The base of a 230 V contactor holds its magnet and coil and fixes it to a steel panel. Datum: centre of the underside; x across, y along, z up.
- Panel screws, M4: (-21, 40) and (21, -40).
- Magnet core: 46 × 20 mm, underside at z 2.5, on a 1 mm rubber cushion of the same outline. It takes a blow at every closing.
- Coil bobbin: 31.4 × 41 mm, up to z 31.5.
- Upper housing: 56 × 66 mm, seated at z 31.5, held by 2.9 mm tapping screws at (21, 37.5) and (-21, -37.5) that enter 7 mm.
- Two coil terminals: brass, 1.5 mm thick, tops at z 31.5, M3 screws and nuts at (±9, 39.5). They run inward through the end wall, 4 mm wide there.
- A second contactor stands 57 mm away in x.
- Flame-retardant insulation; 6,000 a year.

Insulation, pockets and screw columns in one piece at 6,000 a year mean moulding, in flame-retardant glass-filled nylon. It is an open tub, 56 × 66 mm to match the housing. Half a degree of draft inside and out takes its walls from 3 mm at the foot to 2.5 mm at the rim.

The cushion lies in a 1 mm recess, which leaves its top at z 2.5. Ribs 3 mm high hold the core with 0.2 mm play each side, so it can settle on the rubber but not wander.

Feet 3.5 mm thick stand out at the ends, at opposite corners, because the neighbour leaves only 1 mm at the sides. The housing screws bite in 2.4 mm pilots 8 mm deep. Below these, the columns are cored out to 3.6 mm to avoid thick plastic. Hexagon pockets 5.8 mm across stop the M3 nuts turning, and 4.3 mm slots in the rim take the terminals' necks.

The model, in FreeCAD:

```python
"""Contactor base."""

import math

import FreeCAD as App
import Part
from FreeCAD import Vector

K_W = 56
K_L = 66
WALL = 2.5
DRAFT = 0.5
LEG = 7
WINDOW = 9
STACK = 20
CORE_W, CUSHION_T = 4 * LEG + 2 * WINDOW, 1
BOBBIN_H = 22
BOBBIN_Z = WALL + LEG
BASE_H = BOBBIN_Z + BOBBIN_H
COIL_TERMINALS, COIL_TERMINAL_T, COIL_NUT = [(x, 39.5) for x in (-9, 9)], 1.5, (5.5, 2.4)
FEET, EARS = [(-21, 40), (21, -40)], [(21, 37.5), (-21, -37.5)]
FOOT_T = 3.5
EAR_PILOT = 8


def rounded_rectangle(w, l, r, x=0, y=0):
    """Outline, anticlockwise: points, each with the centre of the arc that leaves it or None."""
    x0, x1, y0, y1 = x - w / 2, x + w / 2, y - l / 2, y + l / 2
    return [
        (Vector(x1 - r, y0, 0), Vector(x1 - r, y0 + r, 0)),
        (Vector(x1, y0 + r, 0), None),
        (Vector(x1, y1 - r, 0), Vector(x1 - r, y1 - r, 0)),
        (Vector(x1 - r, y1, 0), None),
        (Vector(x0 + r, y1, 0), Vector(x0 + r, y1 - r, 0)),
        (Vector(x0, y1 - r, 0), None),
        (Vector(x0, y0 + r, 0), Vector(x0 + r, y0 + r, 0)),
        (Vector(x0 + r, y0, 0), None),
    ]


def boss(x, y, r):
    """Part of the outline: a round boss on a 2.5 wide neck from the base's end."""
    side = 1 if y > 0 else -1
    neck = side * 2.5 / 2
    end = side * K_L / 2
    root = y - side * math.sqrt(r**2 - neck**2)
    return [
        (Vector(x + neck, end, 0), None),
        (Vector(x + neck, root, 0), Vector(x, y, 0)),
        (Vector(x - neck, root, 0), None),
        (Vector(x - neck, end, 0), None),
    ]


def tapered(outline, height, taper):
    """Solid up from z = 0 with drafted walls, conical at the outline's inner corners."""
    inset = height * math.tan(math.radians(taper))
    up, axis = Vector(0, 0, height), Vector(0, 0, 1)

    # each span with the inward normals at its ends
    spans = []
    for (a, centre), (b, _) in zip(outline, outline[1:] + outline[:1]):
        if centre is None:
            na = nb = Vector(a.y - b.y, b.x - a.x, 0).normalize()
        else:
            na, nb = (centre - a).normalize(), (centre - b).normalize()
        spans.append((a, b, centre, na, nb))

    walls, low, high = [], [], []
    for span, following in zip(spans, spans[1:] + spans[:1]):
        a, b, centre, na, nb = span
        a_top, b_top = a + na * inset + up, b + nb * inset + up
        if centre is None:
            walls.append(Part.Face(Part.makePolygon([a, b, b_top, a_top, a])))
            low.append(Part.LineSegment(a, b).toShape())
            high.append(Part.LineSegment(a_top, b_top).toShape())
        else:
            angle = math.degrees((math.atan2(nb.y, nb.x) - math.atan2(na.y, na.x)) % (2 * math.pi))
            walls.append(Part.LineSegment(a, a_top).toShape().revolve(centre, axis, angle))
            low.append(Part.Vertex(a).revolve(centre, axis, angle))
            high.append(Part.Vertex(a_top).revolve(centre, axis, angle))
        corner = math.degrees(nb.getAngle(following[3]))
        if corner > 0.01:
            walls.append(Part.LineSegment(b, b_top).toShape().revolve(b, -axis, corner))
            high.append(Part.Vertex(b_top).revolve(b, -axis, corner))

    skin = Part.makeCompound(walls + [Part.Face(Part.Wire(low)), Part.Face(Part.Wire(high))])
    skin.sewShape()
    return Part.makeSolid(skin.Shells[0])


def box(w, l, h, x, y, z):
    """Box centred on x and y, standing on z."""
    return Part.makeBox(w, l, h, Vector(x - w / 2, y - l / 2, z))


def cored(points, d, z, depth):
    """Moulded holes, narrowing from their mouths at z."""
    tip = d / 2 - abs(depth) * math.sin(math.radians(DRAFT))
    way = Vector(0, 0, -1 if depth < 0 else 1)
    return [Part.makeCone(d / 2, tip, abs(depth), Vector(x, y, z), way) for x, y in points]


def nut_pockets(points, z, flats, high):
    """Pockets below z that keep the terminals' nuts from turning."""
    pockets = []
    for x, y in points:
        hexagons = []
        for depth in (0, high):
            r = (flats / 2 + 0.15 - depth * math.tan(math.radians(1))) / math.cos(math.radians(30))
            corners = [
                Vector(x + r * math.cos(math.radians(a)), y + r * math.sin(math.radians(a)), z - depth)
                for a in range(30, 390, 60)
            ]
            hexagons.append(Part.makePolygon(corners + corners[:1]))
        pockets.append(Part.makeLoft(hexagons, True, True))
    return pockets


body = rounded_rectangle(K_W, K_L, 2)
outline = body[:4] + boss(*EARS[0], 3.5)
for x, y in reversed(COIL_TERMINALS):
    outline += boss(x, y, 4.9)
outline += body[4:] + boss(*EARS[1], 3.5)
base = tapered(outline, BASE_H, DRAFT)

feet = [tapered(rounded_rectangle(11, 13, 2, x, y - 2 * y / abs(y)), FOOT_T, 1) for x, y in FEET]
base = base.fuse(feet).removeSplitter()

cavity = tapered(rounded_rectangle(K_W - 6, K_L - 6, 1), BASE_H, -DRAFT)
base = base.cut(cavity.translated(Vector(0, 0, WALL)))

# the core's seat
base = base.cut(box(CORE_W + 0.4, STACK + 0.4, CUSHION_T, 0, 0, WALL - CUSHION_T))
ribs = [box(K_W - 4, 2, 3, 0, side * (STACK + 2.4) / 2, WALL) for side in (-1, 1)]
ribs += [box(3, 2, 3, side * (CORE_W + 3.4) / 2, 0, WALL) for side in (-1, 1)]
base = base.fuse(ribs).removeSplitter()

terminal_z = BASE_H - COIL_TERMINAL_T
base = base.cut([box(4.3, 16, COIL_TERMINAL_T, x, y - 3, terminal_z) for x, y in COIL_TERMINALS])
base = base.cut([box(10, 10, COIL_TERMINAL_T, x, y, terminal_z) for x, y in COIL_TERMINALS])
base = base.cut(cored(EARS, 3.6, 0, BASE_H - EAR_PILOT))
base = base.cut(cored(EARS, 2.4, BASE_H, -EAR_PILOT))
base = base.cut(cored(COIL_TERMINALS, 4.8, BASE_H, -BASE_H))
base = base.cut(nut_pockets(COIL_TERMINALS, terminal_z, *COIL_NUT))
base = base.cut(cored(FEET, 4.3, FOOT_T, -FOOT_T))

result = base.removeSplitter()
Part.show(result)
```
